Under the welded frame of a marble-turning table, four cross members, each 80 mm wide with 6 mm walls, must be tied together and joined to what stands below them. From the middle, the cross members lie at ±270 and ±810 mm; below, two solid bars, 480 × 120 mm, are centred at ±385 mm, and two 90 mm square legs at ±1,020 mm. On top, a 90 mm square tube runs 130 mm outward from each outer cross member's face to the leg, and a 10 mm gusset carries on from its end over the leg; both are welded to this piece too. A 45 kN stone presses through the inner cross members into the bars, up to 35 kN at a crossing when it rests on two opposite corners, while the outer ones hang on the frame above; the place is wet with slurry, and 40 are needed a year.

Each inner cross member stands directly above a bar, so the stone's weight goes straight through this piece as pressure: 35,000 / (2 × 6 × 120) = 24 MPa under the cross member's two walls. It needs no height of its own, and a flat plate 10 mm thick does the work. The legs sit 170 mm beyond the outer cross members' faces, where a load on them would bend the bare plate; there the tubes and gussets on top give it the height that it lacks.

Its length is 2,160 mm. The legs' outer faces lie 1,065 mm from the middle, and the last 15 mm gives the weld a place to sit. The 120 mm width matches the bars below and leaves the same 15 mm on either side of the legs.

The plate is laser cut from S235 as a plain rectangle without holes, since everything is welded to it. Its edges are broken by 0.3 mm by hand because it is too long to tumble. It is painted with the finished frame.

The model, in build123d:

```python
"""Sill."""

from build123d import *

EDGE_BREAK = 0.3  # cut plates that are too large to tumble are deburred by hand
SILL = (2160, 120, 10)
CENTRE = [(0, 0)]


def slab(plane, width, depth, height, radius=0, points=CENTRE, taper=0, mode=Mode.ADD):
    with BuildSketch(plane) as sketch:
        with Locations(*points):
            RectangleRounded(width, depth, radius) if radius else Rectangle(width, depth)
    extrude(sketch.sketch, height, taper=taper, mode=mode)


def break_edges(part, axis=Axis.Z):
    """Deburrs the edges of the top and bottom faces."""
    faces = part.faces().sort_by(axis)
    chamfer(faces[0].edges() + faces[-1].edges(), EDGE_BREAK)


with BuildPart() as part:
    slab(Plane.XY, *SILL)
    break_edges(part)

result = part.part
```
